- Spans 590 mm between two uprights and carries a dispensing head's cross axis.
- Datum: mid-span, mid-height and the front rail seat.
- Front: a 15 mm rail, 580 mm long, M4 screws at 60 mm pitch, 22 mm below centre. A belt runs 12 mm above centre, on wheels 255 mm either side of the middle.
- Behind the right wheel: a motor 57 mm square and 56 mm long, pilot 38.1 mm, M4 screws on a 47.14 mm square. Behind the left: a tensioner on two M4 screws.
- Uprights fasten with M5 screws: 44 mm above and below, 5 mm back; 47 mm above and below, 64.5 mm back.
- The carriage's belt clamp is undone from behind, at mid-span.
- A cable chain starts on top, 222 mm left of the middle, on M3 screws 15 and 49 mm back; its cables come up from inside the beam between them. A sheet closes the back.
- A home switch sits in front of the web at the left end; its lead goes through the web to the rear.
- Load: 13 kg, up to 172 mm ahead of the seat. 200 a year.

Weight alone hardly bends a beam this short; the load's 22 N m of twist is the problem. A closed box would resist it best, but motor and belt must be reached from both sides. I choose an H lying on its side: a 10 mm web between two flanges, 5 mm thick and 106 mm deep, 104 mm high overall. The twist becomes 222 N on each flange in opposite directions, and each bows about 0.03 mm.

The front half holds rail and belt. The rear half is 60 mm deep behind the web, so the 56 mm motor fits inside with 4 mm to the rear sheet. The flanges thicken to 10 mm at the back for the sheet's screws and two of the end screws.

It is a 6063 extrusion, sawn to length. Rail seat, its 2 mm shoulder and both 38.2 mm wheel openings are routed in one set-up, so that belt and rail stay parallel. Two 7.8 mm holes in the web lead a key to the belt clamp. The coat is anodising.

The part in OpenSCAD (millimetres):

```openscad
// Beam. From the brief's datum, X runs to the right, Y up and Z toward the front.

$fn = 96;
eps = 0.01;

ROBOT_X = -238;
WEB = 10;
WALL_W = 36;
MOTOR_PILOT = 38.1;
MOTOR_BOLT = 23.57;
CLEAR_M6 = 6.6;
SINK_D_M4 = 7.8;
RAIL_W = 15;
SHOULDER = 2;
LONG_SPAN = 255;
X_SEAT_Y = 500;
X_HALF = 295;
BEAM_V = 52;
BEAM_WALL = 5;
BEAM_BACK = -70;
BEAM_BOSS = 10;
// heights of belt and rail from the centre
BELT_V = 12;
RAIL_V = -22;
CHAIN_Y = 532;
CHAIN_X0 = -435;
CHAIN_FOOT_PORT = -25;

function grid(first, second) = [for (a = first, b = second) [a, b]];
function pair(half, middle = 0) = [middle - half, middle + half];
function row(count, pitch, middle = 0) =
    [for (k = [0 : count - 1]) middle + (k - (count - 1) / 2) * pitch];
function shifted(spots, offset) = [for (s = spots) s + offset];
function symmetric(half) =
    concat(half, [for (i = [len(half) - 1 : -1 : 0]) [-half[i][0], half[i][1]]]);

CLAMP_TOP_SCREWS = grid(pair(5), [-3]);
X_RAIL_U = row(10, 60);
BEAM_SCREWS = concat(grid(pair(44), [-WEB / 2]), grid(pair(47), [-64.5]));
BEAM_COVER_SCREWS = grid(row(3, 260), pair(47));
CHAIN_FOOT_HOLES = grid([-25], pair(17));

chain = [CHAIN_X0 - ROBOT_X, X_SEAT_Y - CHAIN_Y];

// Holes along Z at spots (x, y)
module holes(spots, d, start, end) {
    for (s = spots)
        translate([s[0], s[1], start])
            cylinder(d = d, h = end - start);
}

module web_holes(spots, d) {
    holes(spots, d, -WEB - eps, eps);
}

// Holes through the upper wall at spots (x, z)
module wall_holes(spots, d) {
    for (s = spots)
        translate([s[0], BEAM_V - BEAM_WALL - eps, s[1]])
            rotate([-90, 0, 0])
                cylinder(d = d, h = BEAM_WALL + 2 * eps);
}

// Blind holes in both ends at spots (y, z)
module end_holes(spots, d, depth) {
    for (side = [-1, 1], s = spots)
        translate([side * (X_HALF - depth), s[0], s[1]])
            rotate([0, side * 90, 0])
                cylinder(d = d, h = depth + eps);
}

// Tapped holes for the motor at one end of a belt and for the idler plate at the other.
function motor_holes(span, v) =
    grid(concat(pair(MOTOR_BOLT, span), [-span]), pair(MOTOR_BOLT, v));

module belt_seats(span, v) {
    web_holes(grid(pair(span), [v]), MOTOR_PILOT + 0.1);
    web_holes(motor_holes(span, v), 4);
}

module beam_section() {
    inner = BEAM_V - BEAM_WALL;
    boss = BEAM_V - BEAM_BOSS;
    rib = RAIL_V - RAIL_W / 2;
    half = [
        [inner, 0],
        [inner, WALL_W],
        [BEAM_V, WALL_W],
        [BEAM_V, BEAM_BACK],
        [boss, BEAM_BACK],
        [boss, BEAM_BACK + BEAM_BOSS],
        [inner, BEAM_BACK + 1.5 * BEAM_BOSS],
        [inner, -WEB]
    ];
    polygon(concat(symmetric(half), [
        [rib - 2 * SHOULDER, 0],
        [rib - 2 * SHOULDER, SHOULDER],
        [rib, SHOULDER],
        [rib, 0]
    ]));
}

difference() {
    rotate([90, 0, 90])
        linear_extrude(height = 2 * X_HALF, center = true)
            beam_section();

    belt_seats(LONG_SPAN, BELT_V);
    web_holes(grid(X_RAIL_U, [RAIL_V]), 4);
    web_holes([[12 - X_HALF, 28]], CLEAR_M6);  // the switch's lead
    web_holes(shifted(CLAMP_TOP_SCREWS, [0, BELT_V]), SINK_D_M4);  // way to the belt clamp's screws
    holes(BEAM_COVER_SCREWS, 4, BEAM_BACK - eps, BEAM_BACK + 9);
    wall_holes(shifted(CHAIN_FOOT_HOLES, chain), 3);
    wall_holes(shifted([[CHAIN_FOOT_PORT, 0]], chain), 18.5);
    end_holes(BEAM_SCREWS, 5, 15);
}
```
